A quadcopter motor's rotor needs a top that joins its magnet ring to the shaft, seats the propeller and lets air into the windings. It turns at up to 40,000 rpm and passes on 0.12 N m. Heights are from the motor's mounting face.

- Shaft: 6.525 mm seat, pressed in from below. Its 8.5 mm flange stops at 12.6 mm.
- Propeller seat: at 16 mm, at least 11 mm across, and it should resist slipping.
- Steel ring: 25.8 mm bore, 28.2 mm outside, from 4.6 to 12.3 mm, pressed and bonded on.
- Inside the ring, fourteen magnets, each 17° wide and 1.2 mm thick, with their tops at 11.2 mm. They must be evenly spaced without a jig.
- The fixed coils reach up to 12.4 mm, between radii of 7 and 10.5 mm.
- The shop turns no wall under 0.8 mm. Yearly number: 4,000.

Everything here must run true to the shaft, so the bell is turned from aluminium 6061-T6, then milled and anodised. It is light and does not disturb the magnets' field.

A 6.5 mm bore takes the shaft. The spigot for the steel ring is 25.83 mm, a 0.03 mm press. Hollowed to 24.2 mm inside, its wall is 0.815 mm, just over the shop's limit. The spigot runs down into fourteen fingers, 3 mm long, with pockets 17.4° wide between them. The fingers space the magnets, and the pocket ends set their height at 11.2 mm.

The roof's underside lies at 13.1 mm, 0.7 mm above the coils. Five pairs of spokes, each 0.9 mm wide, join hub and rim. The large windows between the pairs and the slots within them let air through to the coils. The windows' outer walls are bevelled.

The seat is 11.4 mm across, with five vee notches 0.4 mm deep to bite into the propeller's hub.

CAD program (CadQuery, mm):

```python
"""Rotor bell."""

from math import cos, radians, sin
import cadquery as cq

BASE_H = 11.2
LEAD_IN = 0.3
RING_PRESS = 0.03
MAGNETS = 14
MAGNET_ANGLE = 17
COMB_Z, POCKET_ANGLE = BASE_H - 3, MAGNET_ANGLE + 0.4  # the bell's spigot ends in fingers that space the magnets
BELL_D = 28.2
SEAM_Z = 12.3
RING_BORE = 25.8  # the ring's wall carries the flux from magnet to magnet
RIM_Z, CROWN_R, CROWN_Z, SEAT_R, SEAT_Z = 12.9, 12.4, 14.5, 5.7, 16
HUB_R, HUB_Z, RECESS_R, RECESS_Z = 5, 12.6, 12.1, 13.1
SPOKE_PAIRS, SPOKE_W, SLOT_W = 5, 0.9, 2.2
WINDOW_R, WINDOW_FILLET, WINDOW_Z, WINDOW_BEVEL = (6.7, 12), 0.9, 12.8, 1.2  # the outer walls are bevelled at 45 degrees
FANG_R, FANG_W = 10, 2.4
NOTCH_R, NOTCH_W, NOTCH_DEPTH = 4, 0.8, 0.4
HUB_BORE = 6.5


def polar(r, angle):
    return r * cos(radians(angle)), r * sin(radians(angle))


def bell_windows(bevel=0):
    """In plan: a slot inside each pair of spokes, and between the pairs a window with a fang on its rim. bevel: the height up the outer wall."""
    near, far = WINDOW_R[0], WINDOW_R[1] + bevel
    fang_end = BELL_D / 2 - 0.5
    fang = [(FANG_R, -0.2), (fang_end, -FANG_W / 2), (fang_end, FANG_W / 2), (FANG_R, 0.2), (FANG_R, -0.2)]
    windows = (
        cq.Sketch()
        .circle(far)
        .circle(near, mode="s")
        .parray(far / 2, 0, 360, SPOKE_PAIRS)
        .rect(far + 1, SLOT_W + 2 * SPOKE_W, mode="s")
        .reset()
        .parray(0, 180 / SPOKE_PAIRS, 360, SPOKE_PAIRS)
        .polygon(fang, mode="s")
        .reset()
        .vertices()
        .filter(lambda v: abs(v.Center().Length - FANG_R) > 0.1)
        .fillet(WINDOW_FILLET)
        .reset()
        .parray((near + far) / 2, 0, 360, SPOKE_PAIRS)
        .slot(far - near - SLOT_W, SLOT_W)
        .reset()
    )
    return [face.moved(cq.Location((0, 0, WINDOW_Z + bevel))) for face in windows]


spigot_r, bore_r = (RING_BORE + RING_PRESS) / 2, HUB_BORE / 2
bell = (
    cq.Workplane("XZ")
    .polyline([
        (bore_r, HUB_Z + LEAD_IN), (bore_r + LEAD_IN, HUB_Z), (HUB_R, HUB_Z), (HUB_R, RECESS_Z), (RECESS_R, RECESS_Z),
        (RECESS_R, COMB_Z), (spigot_r - LEAD_IN, COMB_Z), (spigot_r, COMB_Z + LEAD_IN), (spigot_r, SEAM_Z), (BELL_D / 2, SEAM_Z), (BELL_D / 2, RIM_Z),
        (CROWN_R, CROWN_Z), (WINDOW_R[0] - 0.5, SEAT_Z - 0.5), (SEAT_R, SEAT_Z), (bore_r, SEAT_Z)])
    .close()
    .revolve(360, (0, 0, 0), (0, 1, 0))
)

# a pocket for each magnet
pocket = (
    cq.Workplane("XY", origin=(0, 0, COMB_Z))
    .polyline([polar(r, side * POCKET_ANGLE / 2) for r, side in ((RECESS_R - 1, -1), (BELL_D / 2, -1), (BELL_D / 2, 1), (RECESS_R - 1, 1))])
    .close()
    .extrude(BASE_H - COMB_Z)
)
for k in range(MAGNETS):
    bell = bell.cut(pocket.rotate((0, 0, 0), (0, 0, 1), k * 360 / MAGNETS))

low, high = bell_windows(), bell_windows(WINDOW_BEVEL)
for window in low:
    top = min(high, key=lambda face: (face.Center() - window.Center()).Length)
    bell = bell.cut(cq.Workplane(obj=cq.Solid.makeLoft([window.outerWire(), top.outerWire()], True)))
for window in high:
    bell = bell.cut(cq.Workplane(obj=cq.Solid.extrudeLinear(window, cq.Vector(0, 0, SEAT_Z - WINDOW_Z))))

for k in range(SPOKE_PAIRS):  # vee notches that grip the propeller's hub
    angle = (k + 0.5) * 360 / SPOKE_PAIRS
    start = (*polar(NOTCH_R, angle), SEAT_Z)
    notch = (
        cq.Workplane(cq.Plane(origin=start, xDir=(*polar(1, angle + 90), 0), normal=(*polar(1, angle), 0)))
        .polyline([(-NOTCH_W / 2, 0), (0, -NOTCH_DEPTH), (NOTCH_W / 2, 0)])
        .close()
        .extrude(WINDOW_R[0] - NOTCH_R)
    )
    bell = bell.cut(notch)

result = bell
```
